The front panel of this mini quadcopter holds its camera and two lamps. Guards reach well ahead of it on both sides and keep walls off, so it sees little beyond handling loads.

Coordinates: x = 0 on the centreline, ground at z = 0, forward is -y.

- Camera: body 6.5 mm square and 4 mm deep, corners cut 0.6 mm; barrel 5.5 mm across, 1.7 mm long. Axis at z = 8.8, body front at y = -33.6. It sees 60° and must sit level within 3°.
- Lamps: two 3 mm LEDs facing forward at x = ±7, z = 16.5, wired from behind.
- Frame: the bow opening is 21.8 mm wide with its lower edge at z = 8.7, and leaves room for a bulge of 14.8 x 11.2 mm round the lens. Beyond x = ±11.05 there is a groove on each side, y = -31.55 to -30.45, z = 10 to 14.7.
- Canopy: its underside is at about z = 19.8 above y = -37.

Quantity: 200,000 a year.

One ABS injection moulding, drawn forward, can hold camera and lamps in line, because all three face the same way. Walls are 1 mm.

A flange 24 mm wide and 1 mm thick drops into the frame's 1.1 mm grooves, so the panel needs no screws of its own. The panel is 21.6 mm wide, which leaves 0.1 mm each side in the bow.

The camera is glued from behind into a pocket 6.66 mm wide and 2.6 mm deep, with a close bore for the barrel ahead of it. The pocket's cheeks leave 0.08 mm on each side of the camera's 5.3 mm flats, so it can roll no more than 0.08 / 2.65, about 2°. It looks through an open 2.2 mm pupil whose cone flares 30° each side and clears the 60° view. A chin bulges round the lens because the pocket hangs below the panel's lower edge.

Each lamp sits in a sleeve with a 3.16 mm bore, which leaves room for glue. An open gap between each sleeve and the panel's side wall would be only 0.2 mm wide at its narrowest and 3 mm deep, and mould steel that thin would soon break. A web 3 mm high, centred on z = 16.5, therefore fills this gap along the sleeve's whole length; the steel above and below it is about 0.7 mm thick at its thinnest. Through the web the plastic is about 2.2 mm thick, so the panel's flank may sink slightly there, mostly inside the frame's bow.

The model, in build123d:

```python
"""Nose."""

import functools
import math
from build123d import *

STOUT = 1
DRAFT = 1
GLUE_GAP = 0.08
LEAD_IN = 0.3
ROOF = 18
CROWN = [(-42, 18.9), (-32, 22.5), (-22, 24.7), (-12, 25.8), (-2, 26), (8, 25.2), (18, 23.5)]
CROWN_R = 32
CANOPY_T = 1
NOSE_Y, NOSE_BACK, NOSE_HALF, NOSE_KNEE, NOSE_Z, NOSE_RAKE = -37, -30.5, 10.8, 12.4, 8.7, 0.8
TOOTH_W, TOOTH_PROUD = 3.2, 0.7
BROW_Z, BROW_R, BROW_L = 18.2, 1.4, 1.5
FLANGE_HALF, FLANGE_Z0, FLANGE_Z1 = 12, 10.2, 14.6
LAMP_X, LAMP_Z, LAMP_D, LAMP_BEZEL_D, LAMP_SEAT_Y = 7, 16.5, 3, 3.9, -33
LAMP_WEB_H = 3    # between each lamp's sleeve and the side wall
LENS_Z, RING_D, RING_Y, DOME_D, DOME_H = 8.8, 8.5, -36.1, 7, 0.5
PUPIL_D, PUPIL_FLARE = 2.2, 30    # the open hole in the dome; its cone clears the camera's 60 degree field
CHIN = [(-35.3, 4.7, 4.4), (-34.4, 6.1, 5), (-33.2, 6.9, 5.3), (-31.8, 7.2, 5.45), (-30.4, 7.3, 5.5)]    # (y, half width, half height)
CAMERA_SEAT_Y = -33.6
CAMERA_W = 6.5
CAMERA_CORNER = 0.6
BARREL_D = 5.5
BARREL_L = 1.7
POCKET_L = 2.6    # the square pocket that keeps the camera level


def slope(height, angle=DRAFT):
    return height * math.tan(math.radians(angle))


def both_sides(half):
    """A closed outline from its half, mirrored in the first coordinate."""
    return [*half, *((-a, b) for a, b in reversed(half))]


def turned(profile):
    """A solid of revolution about z from (radius, height) corners."""
    with BuildPart() as part:
        with BuildSketch(Plane.XZ):
            Polygon(*profile, align=None)
        revolve(axis=Axis.Z)
    return part.part


def drafted(corners, z0, z1, angle=DRAFT, radius=0):
    """A prism from a plan at z0 that narrows on its way to z1."""
    area = sum(a[0] * b[1] - a[1] * b[0] for a, b in zip(corners, [*corners[1:], corners[0]]))
    ring = [Vector(corner) for corner in (corners if area > 0 else corners[::-1])]
    inward = [Vector(0, 0, 1).cross(b - a).normalized() for a, b in zip(ring, [*ring[1:], ring[0]])]
    mitres = [(a + b) / (1 + a.dot(b)) for a, b in zip([inward[-1], *inward], inward)]
    with BuildPart() as part:
        for z, inset in ((z0, 0), (z1, slope(abs(z1 - z0), angle))):
            with BuildSketch(Plane.XY.offset(z)) as plan:
                Polygon(*(corner + mitre * inset for corner, mitre in zip(ring, mitres)), align=None)
                if radius:
                    fillet(plan.vertices(), radius - inset)
        loft(ruled=True)
    return part.part


def oblong(x0, x1, y0, y1):
    return [(x0, y0), (x1, y0), (x1, y1), (x0, y1)]


def slab(profile, half, plane=Plane.XZ):
    """A profile drawn out to both sides of its plane."""
    with BuildPart() as part:
        with BuildSketch(plane):
            Polygon(*profile, align=None)
        extrude(amount=half, both=True)
    return part.part


def post(d, z0, z1, angle=DRAFT):
    """A round boss of diameter d at its free end z1, thicker at its root z0."""
    return turned([(0, z0), (d / 2 + slope(abs(z1 - z0), angle), z0), (d / 2, z1), (0, z1)])


@functools.cache
def above_crown(depth=0):
    """All that lies over the canopy's crown, lowered by depth."""
    half, radius, rows = 17, CROWN_R - depth, []
    for y, z in CROWN:
        edge = z - CROWN_R + math.sqrt(radius ** 2 - half ** 2)
        arc = Edge.make_three_point_arc((-half, y, edge), (0, y, z - depth), (half, y, edge))
        rows.append(Wire([arc, *Wire.make_polygon([(half, y, edge), (half, y, 32), (-half, y, 32), (-half, y, edge)], close=False).edges()]))
    return Solid.make_loft(rows)


@functools.cache
def chin(grow=0):
    """The bulge round the lens."""
    rows = CHIN if grow >= 0 else CHIN[2:]
    return Solid.make_loft([Wire.make_ellipse(wide + grow, high + grow, Plane((0, y + (row is rows[-1]) * (grow < 0), LENS_Z), (1, 0, 0), (0, -1, 0))) for row in rows for y, wide, high in [row]])


def along_y(shape, x=0, z=0):
    """Lays a shape that was turned about z along y."""
    return Location((x, 0, z), (-90, 0, 0)) * shape


def nose_block(wall):
    """The nose panel with its side walls; with a wall, the room behind it."""
    depth = NOSE_BACK - NOSE_Y
    profile = [(NOSE_Y + wall, 24), (NOSE_Y + wall, NOSE_KNEE + wall * 1.2), (NOSE_Y + NOSE_RAKE + wall * 1.6, NOSE_Z + wall + slope(depth, 0.6)), (NOSE_BACK + wall, NOSE_Z + wall), (NOSE_BACK + wall, 24)]
    plan = both_sides([(NOSE_HALF - wall - slope(depth, 0.6), NOSE_Y + wall), (NOSE_HALF - wall, NOSE_BACK + wall)])
    return slab(profile, 12, Plane.YZ) & drafted(plan, 5, 25, 0)


def dome():
    with BuildPart() as cap:
        with BuildSketch(Plane.XZ):
            with BuildLine():
                TangentArc((0, RING_Y - DOME_H), (DOME_D / 2, RING_Y), tangent=(1, 0))
                Polyline((DOME_D / 2, RING_Y), (0, RING_Y), (0, RING_Y - DOME_H))
            make_face()
        revolve(axis=Axis.Z)
    return cap.part


def lens_bore():
    """The camera's square pocket, its barrel's bore, and the open pupil that it looks through."""
    barrel, floor, half, mouth = BARREL_D / 2 + GLUE_GAP, CAMERA_SEAT_Y - BARREL_L - 0.05, CAMERA_W / 2 + GLUE_GAP, CAMERA_SEAT_Y + POCKET_L
    with BuildPart() as bore:
        add(turned([(0, NOSE_Y + 0.2), (PUPIL_D / 2 + slope(floor - NOSE_Y - 0.2, PUPIL_FLARE), NOSE_Y + 0.2), (PUPIL_D / 2, floor), (barrel, floor), (barrel, CAMERA_SEAT_Y - 0.2), (barrel + 0.2, CAMERA_SEAT_Y), (0, CAMERA_SEAT_Y)]))
        for y, grow in ((CAMERA_SEAT_Y, 0), (mouth - LEAD_IN, 0), (mouth + 0.01, LEAD_IN)):
            with BuildSketch(Plane.XY.offset(y)) as square:
                Rectangle(2 * (half + grow), 2 * (half + grow))
                chamfer(square.vertices(), CAMERA_CORNER - GLUE_GAP)
        loft(ruled=True)
    return along_y(bore.part, z=LENS_Z)


with BuildPart() as nose:
    add(nose_block(0))
    fillet(nose.edges().filter_by(lambda e: abs(e.center().X) > NOSE_HALF - 0.2 and e.center().Y < NOSE_Y + NOSE_RAKE and e.length < 15), 0.7)
    # The face steps back between two teeth
    add(slab([(NOSE_Y - 1, NOSE_KNEE - 0.1), (NOSE_Y + 0.25, NOSE_KNEE - 0.1), (NOSE_Y + NOSE_RAKE + TOOTH_PROUD, NOSE_Z - 0.2), (NOSE_Y - 1, NOSE_Z - 0.2)], NOSE_HALF - TOOTH_W, Plane.YZ), mode=Mode.SUBTRACT)
    add(chin() & drafted(oblong(-9, 9, -40, NOSE_BACK), 0, 20, 0))
    add(along_y(turned([(0, RING_Y), (RING_D / 2 - 0.5, RING_Y), (RING_D / 2 - 0.1, RING_Y + 0.3), (RING_D / 2, RING_Y + 0.9), (0, RING_Y + 0.9)]), z=LENS_Z))
    add(along_y(dome(), z=LENS_Z))
    with BuildSketch(Plane.XZ.offset(-NOSE_BACK)):
        Polygon(*oblong(-FLANGE_HALF, FLANGE_HALF, FLANGE_Z0, FLANGE_Z1), align=None)
    extrude(amount=STOUT)
    # Hollow, but for the lens seat and the lamps' sleeves
    add(nose_block(STOUT) - along_y(post(RING_D - 1, NOSE_Y, CAMERA_SEAT_Y), z=LENS_Z), mode=Mode.SUBTRACT)
    add(chin(-STOUT), mode=Mode.SUBTRACT)
    for side in (-1, 1):
        cheek = drafted(oblong(side * (CAMERA_W / 2 - 0.3), side * (CAMERA_W / 2 + 1.35), -CAMERA_W / 2 + 0.4, CAMERA_W / 2 + 0.1), RING_Y + 0.9, CAMERA_SEAT_Y + POCKET_L, 0.6)
        add(along_y(cheek, z=LENS_Z) & (chin() + nose_block(STOUT / 2)))    # flanks the camera
        add(along_y(post(LAMP_D + 2 * STOUT, NOSE_Y + 0.5, LAMP_SEAT_Y, 0.6), side * LAMP_X, LAMP_Z))
        web = drafted(oblong(side * (LAMP_X + LAMP_D / 2), side * (NOSE_HALF - STOUT / 2), -LAMP_WEB_H / 2, LAMP_WEB_H / 2), NOSE_Y + 0.5, LAMP_SEAT_Y, 0.6)
        add(along_y(web, z=LAMP_Z))    # fills a gap too narrow for mould steel
        bore = [(0, NOSE_Y - 0.1), (LAMP_BEZEL_D / 2 + 0.05, NOSE_Y - 0.1), (LAMP_D / 2 + GLUE_GAP, NOSE_Y + 0.8), (LAMP_D / 2 + GLUE_GAP, LAMP_SEAT_Y - 0.3), (LAMP_D / 2 + 0.25, LAMP_SEAT_Y), (0, LAMP_SEAT_Y)]
        add(along_y(turned(bore), side * LAMP_X, LAMP_Z), mode=Mode.SUBTRACT)    # T-1 lamp
    add(lens_bore(), mode=Mode.SUBTRACT)
    # The panel's upper corners are round where they stand clear of the canopy
    with BuildSketch(Plane.XZ.offset(-NOSE_Y - BROW_L)):
        Polygon(*oblong(-NOSE_HALF - 1, NOSE_HALF + 1, BROW_Z - BROW_R, ROOF + 1), align=None)
        Polygon(*oblong(BROW_R - NOSE_HALF, NOSE_HALF - BROW_R, BROW_Z - BROW_R, ROOF + 1), align=None, mode=Mode.SUBTRACT)
        with Locations((0, BROW_Z - BROW_R)), GridLocations(2 * (NOSE_HALF - BROW_R), 0, 2, 1):
            Circle(BROW_R, mode=Mode.SUBTRACT)
    extrude(amount=BROW_L + 0.1, mode=Mode.SUBTRACT)
    add(above_crown(CANOPY_T + 0.05), mode=Mode.SUBTRACT)

result = nose.part
```
